A lifter's boom swings through 75° on a 25 mm pin at the head of its mast, and this part holds the pin's two flanged bushes in the mast, which is a tube 100 mm wide with 5 mm walls. The bushes seat in 28 mm, are 21.5 mm long and have flanges 35 mm across and 1.5 mm thick, which run against boom cheeks 110 mm apart; the actuators can load the pin with up to 24 kN, the site is dusty, and 150 are needed a year.

Two 5 mm tube walls are too thin to hold bushes 21.5 mm long, so a sleeve runs right through the mast and is welded at both sides.

It is turned from thick-walled S355 tube: 44.9 mm outside for a 45 mm hole, and 28 mm inside. The 8.5 mm wall gives the bushes a stiff seat and stands up to the weld. At 24 kN each bush carries 12,000 / (25 × 21.5) = 22 MPa.

Length follows from the cheeks. At 106 mm plus two 1.5 mm flanges, the stack is 109 mm and leaves 1 mm of end play. It also leaves 3 mm standing out of each mast wall for a fillet weld.

The bore has one diameter from end to end, and both seats are bored to size after welding. Chamfers of 0.5 mm lead the bushes in.

The part in build123d (millimetres):

```python
"""Pivot sleeve."""

from build123d import *

SLIP = 0.1
BUSHES = {25: (28, 21.5, 35), 35: (39, 26, 47)}  # ISO 3547 flanged bushes: seat, length, flange
PIVOT_D = 25
PIVOT_SLEEVE_D = 45
PIVOT_SLEEVE_HALF = 53
Z = Vector(0, 0, 1)
LOW = (Align.CENTER, Align.CENTER, Align.MIN)


def toward(at, way, across=None):
    """The place that stands at a point with its z along a way."""
    return Plane(Vector(at), x_dir=across, z_dir=Vector(way)).location


def boss(at, way, d, length, mode=Mode.ADD):
    with Locations(toward(at, way)):
        Cylinder(d / 2, length, align=LOW, mode=mode)


def bore(at, way, d, depth):
    boss(at, way, d, depth, Mode.SUBTRACT)


def shaft(d, z0, z1):
    boss((0, 0, z0), Z, d, z1 - z0)


def rims(part, *circles):
    """The round edges given as (diameter, z)."""
    return [e for e in part.edges().filter_by(GeomType.CIRCLE) for d, z in circles if abs(e.radius - d / 2) < 1e-3 and abs(e.arc_center.Z - z) < 1e-3]


def lead_in(part, size, *circles):
    chamfer(rims(part, *circles), size)


d = PIVOT_SLEEVE_D - SLIP
inside = BUSHES[PIVOT_D][0]
length = 2 * PIVOT_SLEEVE_HALF

with BuildPart() as sleeve:
    shaft(d, 0, length)
    bore((0, 0, 0), Z, inside, length)
    lead_in(sleeve, 0.5, (d, 0), (d, length), (inside, 0), (inside, length))

result = sleeve.part
```
